- Job: the upper cover and end support of a conveyor beam whose belt runs on edge and carries packs by their sides.
- Datum: the middle of the plate's underside; x along the beam.
- Below: an aluminium spine, 1,042 × 84 mm, with M6 threads at x = ±486, y = ±30 mm and M5 threads at x = 342 and 366 mm. The M5 screws also hold a small block on top.
- Drive pulley axis at x = 601 mm, on a 12 mm shaft. The motor stands above on four M6 × 60 screws, 64 × 64 mm apart, which pass through 53 mm of mount and flange.
- Idler axle at x = −601 mm, held by an M6 screw; it must move 15 mm outward and 20 mm inward.
- Motor cable, 6 mm, with a grommet for a 14 mm hole, at x = 540 mm.
- The belt's outer face runs at 55 mm radius round both axes, its edge 1 mm below the plate. Tall packs pass alongside.
- Load: 2.5 kg of motor and pulley; 100 N sideways from packs.
- 120 a year.

Packs taller than the belt slide past this plate, so they must touch the belt and never the plate. I give the plate the belt's own outline with 53 mm end radii, 2 mm inside the belt's face, and chamfer the upper edge by 2.5 mm.

It is 6061 aluminium, laser cut, then drilled, tapped and countersunk. The motor screws settle the 8 mm thickness: they reach 7 mm past the mount, so all of that is thread in the plate, with no nuts near the pulley. The same thickness takes the M6 countersinks, 3.4 mm deep, so those screws lie flush.

At the idler end a slot 6.6 mm wide lets the axle's screw travel the full 35 mm. The shaft gets a 14 mm hole, 1 mm clear all round, and the cable's grommet has its own.

The model, in CadQuery:

```python
"""Top plate."""

import cadquery as cq

SIDES = (-1, 1)
CLEAR = {3: 3.4, 4: 4.5, 5: 5.5, 6: 6.6, 8: 9}
SINK = 2.24  # countersink over thread size, ISO 10642


def grid(w, h):
    return [(i * w / 2, k * h / 2) for i in SIDES for k in SIDES]


PULLEY_X = 601
TAKE_UP = 15
SLACK = 20
PLATE_T = 8
PLATE_R = 53
PLATE_EDGE = 2.5
PLATE_SCREWS = grid(972, 60)
CLAMP_SCREWS = [(342, 0), (366, 0)]
MOUNT_HOLES = grid(64, 64)
LEAD_X = 540
LEAD_D = 14


plate = (
    cq.Workplane("XY")
    .slot2D(2 * (PULLEY_X + PLATE_R), 2 * PLATE_R)
    .extrude(PLATE_T)
    .faces(">Z")
    .edges()
    .chamfer(PLATE_EDGE)
)

plate = (
    plate.faces(">Z")
    .workplane(origin=(0, 0, PLATE_T))
    .pushPoints([((SLACK - TAKE_UP) / 2 - PULLEY_X, 0)])
    .slot2D(TAKE_UP + SLACK + CLEAR[6], CLEAR[6])
    .cutThruAll()
)

plate = (
    plate.faces(">Z")
    .workplane(origin=(0, 0, PLATE_T))
    .pushPoints(PLATE_SCREWS)
    .cskHole(CLEAR[6], SINK * 6, 90)
    .pushPoints(CLAMP_SCREWS)
    .hole(CLEAR[5])
    .pushPoints([(PULLEY_X, 0), (LEAD_X, 0)])
    .hole(LEAD_D)
    .pushPoints([(PULLEY_X + x, y) for x, y in MOUNT_HOLES])
    .hole(6)
)

result = plate
```
